A hand-worked lock on a tool coupler pushes two pins apart, and this is the screw in it. From the rear pin's centre, a 25 mm thick bar ends at 92 mm and has a notch, 20.3 mm wide, that reaches back to 76. An 84 mm long M20 nut bears on the opposite piece at 250 mm when locked, with a 10 mm jam nut behind it. Both must run back 56 mm to free the tool. The screw takes 32 kN of thrust along its axis, in dust and under a breaker's blows. 80 a year; the nuts are turned with an ordinary spanner on site.

The thrust pushes the screw against the bottom of its notch, so the weld there only has to keep it in place. On M20's 245 mm² the 32 kN are 131 MPa, which S355 takes easily, and that steel welds without preheat.

Length follows from the two positions. Locked, the nut begins at 166 mm; a tip at 190 leaves 24 mm of thread in it, more than one diameter. Open, the nut starts at 110 and the jam nut at 100. So the thread runs from 100 to 190, 90 mm, and the plain end from 76 to 100 gives 16 mm in the notch with the weld clear of the thread. In all it is 114 mm.

It is cut from 20 mm bright bar, bevelled 2 mm at both ends and threaded with a die head, with no head or flats to machine.

The part in build123d (millimetres):

```python
"""Lock spindle. z = 0 is its plain end, at the bottom of the notch and 76 mm from the rear pin's centre; z runs towards the nut."""

import math
from build123d import *

def bearing(a, b):
    return math.degrees(math.atan2(b[1] - a[1], b[0] - a[0]))


SPINDLE_X = (76, 190)
SPINDLE_D = 20
SPINDLE_L, SPINDLE_TIP = SPINDLE_X[1] - SPINDLE_X[0], 2


def path(points, closed=True):
    """Lines through points (x, y), with rounded corners (x, y, r) and lobes."""
    spots = [(Vector(*p[:2]), *(*p, 0, 0)[2:4]) for p in points]
    runs = []
    for (a, _, ra), (b, _, rb) in zip(spots, spots[1:] + spots[:closed]):
        heading = math.radians(bearing(tuple(a), tuple(b))) - math.asin((rb - ra) / (b - a).length)
        way, right = Vector(math.cos(heading), math.sin(heading)), Vector(math.sin(heading), -math.cos(heading))
        runs.append([a + right * ra, b + right * rb, way])
    corners = list(zip(runs, runs[1:] + runs[:closed], spots[1:] + spots[:closed]))
    for before, after, (_, r, _) in corners:
        back = r * math.tan(math.radians(before[2].get_angle(after[2])) / 2)
        before[1], after[0] = before[1] - before[2] * back, after[0] + after[2] * back
    arcs = [Edge.make_tangent_arc(before[1], before[2], after[0]) for before, after, (_, r, big) in corners if r or big]
    return Wire([Edge.make_line(a, b) for a, b, _ in runs] + arcs)


def turned(points, axis=Axis.Z, mode=Mode.ADD):
    """Revolves a half section of points (radius, place along the axis)."""
    plane = Plane.XZ if axis == Axis.Z else Plane.YX
    add(Solid.revolve(plane.location * Face(path(points)), 360, axis), mode=mode)


r = SPINDLE_D / 2
with BuildPart() as part:
    turned([(0, 0), (r - SPINDLE_TIP, 0), (r, SPINDLE_TIP), (r, SPINDLE_L - SPINDLE_TIP), (r - SPINDLE_TIP, SPINDLE_L), (0, SPINDLE_L)])

result = part.part
```
